At each end of a 200 V motor's stator, an insulator keeps the coils off the steel and holds them in place while a machine winds them. The stack is 35.9 mm outside and 22.6 mm in the bore, in a frame bored 36 mm, but only 35 mm beyond one end of the stack. Its twelve teeth are 2.6 mm wide between radii of 12.1 and 16.3 mm; the slots open 1.4 mm into the bore. Paper slot liners stand 1.5 mm out of the stack. Each coil fills radii 12.25 to 16.15 mm; measured from the stack's end, it rises to 2.8 mm on the inside and 3.8 mm on the outside. A ring-shaped circuit board rests 4 mm off the stack at one end. A 22 mm rotor passes through. The copper reaches 120 °C, and resin is cast round everything later. 100,000 a year.

PPS-GF40 stays stiff at 120 °C under wire tension, and flows into thin sections. The part is moulded and draws straight off the stack's side.

- The ring is 1.5 mm thick and has the same slots as the stack, so the liners lap into it over their whole 1.5 mm.
- A lip on each tooth's tip stands 3 mm high and a guide behind the coil 4 mm, each just above the wire beside it. The guides also carry the board.
- The bore is 22.7 mm, so the plastic stays 0.05 mm behind the steel and clear of the rotor.
- The outside is 34.7 mm, which clears the frame's narrower bore by 0.15 mm. A flat 17 mm from the axis takes the gate, and leaves 0.5 mm there for its stub.

The weak spot is the rim behind the slots, only 0.55 mm thick. It is hard to fill.

The part in build123d (millimetres):

```python
"""End insulator. Covers the end of the stack; a lip and a guide on each tooth hold its coil."""

from math import cos, radians, sin, tan
from build123d import *

TEETH = 12
STATOR_BORE = 22.6
TOOTH_W, TOOTH_ROOT, TOOTH_END, SHOE_R, SLOT_OPENING, SHEET_R = 2.6, 12.1, 16.3, 11.9, 1.4, 0.25
INSULATOR_BORE, INSULATOR_T, INSULATOR_D, LIP_H, GUIDE_W, GUIDE_T, GUIDE_H = 22.7, 1.5, 34.7, 3, 4.4, 0.8, 4
INSULATOR_FLAT = 17  # takes the gate, and leaves its vestige 0.5 of room in the frame's bore


def polar(radius, angle):
    return radius * cos(radians(angle)), radius * sin(radians(angle))


def slope(angle):
    return tan(radians(angle))


def rounded(corners, plane=Plane.XY):
    """An outline through corners (x, y, radius)."""
    with BuildSketch(plane) as outline:
        Polygon(*[c[:2] for c in corners], align=None)
        for radius in sorted({c[2] for c in corners} - {0}):
            spots = [Vector(*c[:2]) for c in corners if c[2] == radius]
            fillet([v for v in outline.vertices() if any((Vector(v) - s).length < 1e-4 for s in spots)], radius)
    return outline.sketch


def slot_corners():
    """The slot between the teeth at 0 and 30 degrees, with its opening into the bore."""
    half, w = 180 / TEETH, TOOTH_W / 2
    (c, s), (c2, s2), lip = polar(1, half), polar(1, 2 * half), SLOT_OPENING / 2
    side = [*[(r * c + lip * s, r * s - lip * c, 0) for r in (STATOR_BORE / 2 - 1, SHOE_R)], (TOOTH_ROOT, w, SHEET_R), (TOOTH_END, w, SHEET_R)]
    return [*side, (TOOTH_END, TOOTH_END * slope(half), 2), *[(x * c2 + y * s2, x * s2 - y * c2, r) for x, y, r in reversed(side)]]


def slotted_ring(d, bore):
    with BuildSketch() as ring:
        Circle(d / 2)
        Circle(bore / 2, mode=Mode.SUBTRACT)
        with PolarLocations(0, TEETH):
            add(rounded(slot_corners()), mode=Mode.SUBTRACT)
    return ring.sketch


with BuildPart() as insulator:
    extrude(slotted_ring(INSULATOR_D, INSULATOR_BORE), INSULATOR_T)
    with BuildSketch():
        add(slotted_ring(INSULATOR_D, INSULATOR_BORE))
        Circle(TOOTH_ROOT + 0.05, mode=Mode.INTERSECT)
    extrude(amount=LIP_H)
    with BuildSketch():
        with PolarLocations(TOOTH_END + GUIDE_T / 2, TEETH):
            Rectangle(GUIDE_T, GUIDE_W)
    extrude(amount=GUIDE_H)
    split(bisect_by=Plane.YZ.offset(INSULATOR_FLAT), keep=Keep.BOTTOM)

result = insulator.part
```
